- Supports one end of a guide roller outside a carrier plate, beside the window through which the roller touches a sliding leg.
- Window: 240 mm wide, 92 mm high. The lug stands on the plate at the window's side edge.
- The roller's screw axis lies 15.1 mm out from the plate's face, at the window's mid-height.
- Screw: shoulder 16 f9 × 40 mm, head 24 mm across. The roller's axle begins in line with the window's edge and needs at least 25 mm of the shoulder.
- Two lugs share a roller and their holes must line up.
- Worst load: 6 kN, pulling away from the plate.
- 72 a year; exposed to slurry.

With up to 15 mm of shoulder to spare, I choose 10 mm S355 plate. That leaves up to 30 mm of the screw in the axle.

The load pulls the lug off its plate, so it gets a broad foot: 90 mm long, tapering to the rounded top 42 mm up. Across the hole, 63 × 10 mm of steel remain, which gives 9.5 MPa. The screw bears on 16 × 10 mm with 38 MPa. Above the hole 19 mm of plate resist tearing out.

The screw's head has a radius of 12 mm and its axis stands 15.1 mm out, so it clears the carrier plate by 3 mm. A usual 5 mm fillet along the lug's foot would foul the head, so on that side the middle 20 mm of the weld are ground down to 2 mm high before the screw goes in.

The outline is laser-cut. The 16 mm hole is reamed only after welding, through both lugs of a roller, because weld shrinkage would otherwise put them out of line.

The model, in build123d:

```python
"""Roller lug."""

from build123d import *

FRONT_Y, REAR_Y, FACE_T = 170, 430, 10  # outer faces of frame and carriers
MID_Y = (FRONT_Y + REAR_Y) / 2
ROLLER_D = 90
ROLLER_PLAY = 0.1
SHOULDER_D = 16
ROLLER_LUG = (90, 42)
OUTER_TUBE = (200, 5)


def profile(corners):
    """A flat outline with its corner radii."""
    points = [c[:2] for c in corners]
    clockwise = sum(a[0] * b[1] - a[1] * b[0] for a, b in zip(points, points[1:] + points[:1])) < 0
    with BuildSketch() as sketch:
        Polygon(*(points[::-1] if clockwise else points), align=None)
        for x, y, *radius in corners:
            if radius:
                fillet(sketch.vertices().sort_by_distance((x, y, 0))[0], radius[0])
    return sketch.sketch


def plate(thickness, outline, holes=(), windows=()):
    """A flat piece about its middle plane; holes are (diameter, centres)."""
    with BuildPart() as piece:
        extrude(profile(outline), amount=thickness / 2, both=True)
        for window in windows:
            extrude(profile(window), amount=thickness, both=True, mode=Mode.SUBTRACT)
        for diameter, centres in holes:
            with Locations(*centres):
                Hole(diameter / 2)
    return piece.part


OUTER_ROLL = OUTER_TUBE[0] / 2 + ROLLER_PLAY + ROLLER_D / 2  # from the leg's axis to a roller's
LUG_ROLL = OUTER_ROLL - (REAR_Y - MID_Y)  # from a carrier's face

width, height = ROLLER_LUG

result = plate(FACE_T, [(-width / 2, 0), (width / 2, 0), (width / 2 - 15, height, 20), (15 - width / 2, height, 20)], [(SHOULDER_D, [(0, LUG_ROLL)])])
```
